Five teaching buttons sit in the end of a robot's wrist, and water must not get in round them (IP54). Design what the finger presses.

Datum: the centre of the switch board's face. The board is Ø48, with a switch 2.3 mm high at the centre and four more at radius 15 mm, 90° apart. The cover's inner face is 4.5 mm above the board. The cover is 2.6 mm thick and has a Ø9.4 hole over each switch. Two opposite posts, up to Ø6.2 at the cover, join cover and board at radius 18 mm, midway between outer buttons. The assembly is screwed together through these posts.

Each button should be felt just above the cover, and return by itself. 600 sets a year.

Five keys, their springs and their seals can be one piece if it is soft. I mould it in silicone as a disc, Ø48 and 4.5 mm thick, that fills the gap between board and cover.

Each key is Ø9, so it has 0.2 mm a side in its hole, and stands 0.8 mm above the cover. Under it the disc is hollowed to Ø12, which leaves a skin 0.6 mm thick round the key. The skin bends when pressed and lifts the key again. A Ø4 plunger in the middle ends at 2.3 mm, right on the switch.

Round each key a bead stands 0.6 mm proud. The cover squeezes it, so water that enters the hole stops there. Neighbouring beads stay about 0.4 mm apart.

Two holes clear the posts. Hollows open downward and keys point upward, so a two-plate mould forms everything without slides.

The model, in CadQuery:

```python
"""Keypad."""

import math
import cadquery as cq

CAP_WALL = 2.6
KEY_BOARD = dict(r=24, screw_r=18)
KEY_D, KEY_CIRCLE_R, KEY_WEB = 9, 15, 4.5
KEY_INSIDE = dict(r=6, skin=0.6, plunger_r=2, switch=2.3, bead=0.6)


def circle_of(count, r, start=0):
    """Places on a bolt circle."""
    angles = [math.radians(start + 360 * k / count) for k in range(count)]
    return [(r * math.cos(a), r * math.sin(a)) for a in angles]


def at_places(shape, places, z=0):
    return cq.Workplane("XY").pushPoints(places).eachpoint(lambda loc: shape.moved(loc)).translate((0, 0, z))


def make_keypad():
    """Five keys on one web. Each hangs in a thin skin, with a plunger over its switch and a bead that seals on the cap."""
    inside_r, plunger_r = KEY_INSIDE["r"], KEY_INSIDE["plunger_r"]
    switch, bead_r = KEY_INSIDE["switch"], KEY_INSIDE["bead"]
    roof = KEY_WEB - KEY_INSIDE["skin"]
    key_places = [(0, 0), *circle_of(4, KEY_CIRCLE_R)]
    key_posts = circle_of(2, KEY_BOARD["screw_r"], 45)

    hollow = (
        cq.Workplane("XZ")
        .polyline([(0, 0), (inside_r + 0.1, 0), (inside_r, roof), (plunger_r + 0.1, roof), (plunger_r, switch), (0, switch)])
        .close()
        .revolve(360, (0, 0), (0, 1))
    )
    button = cq.Solid.makeCone(KEY_D / 2, KEY_D / 2 - 0.2, CAP_WALL + 0.8)
    bead = cq.Solid.makeTorus(inside_r + bead_r + 0.1, bead_r)
    post = cq.Solid.makeCone(3.1, 3.2, KEY_WEB)

    return (
        cq.Workplane(obj=cq.Solid.makeCone(KEY_BOARD["r"], KEY_BOARD["r"] - 0.1, KEY_WEB))
        .union(at_places(button, key_places, KEY_WEB))
        .union(at_places(bead, key_places, KEY_WEB))
        .cut(at_places(hollow.val(), key_places))
        .cut(at_places(post, key_posts))
    )


result = make_keypad()
```
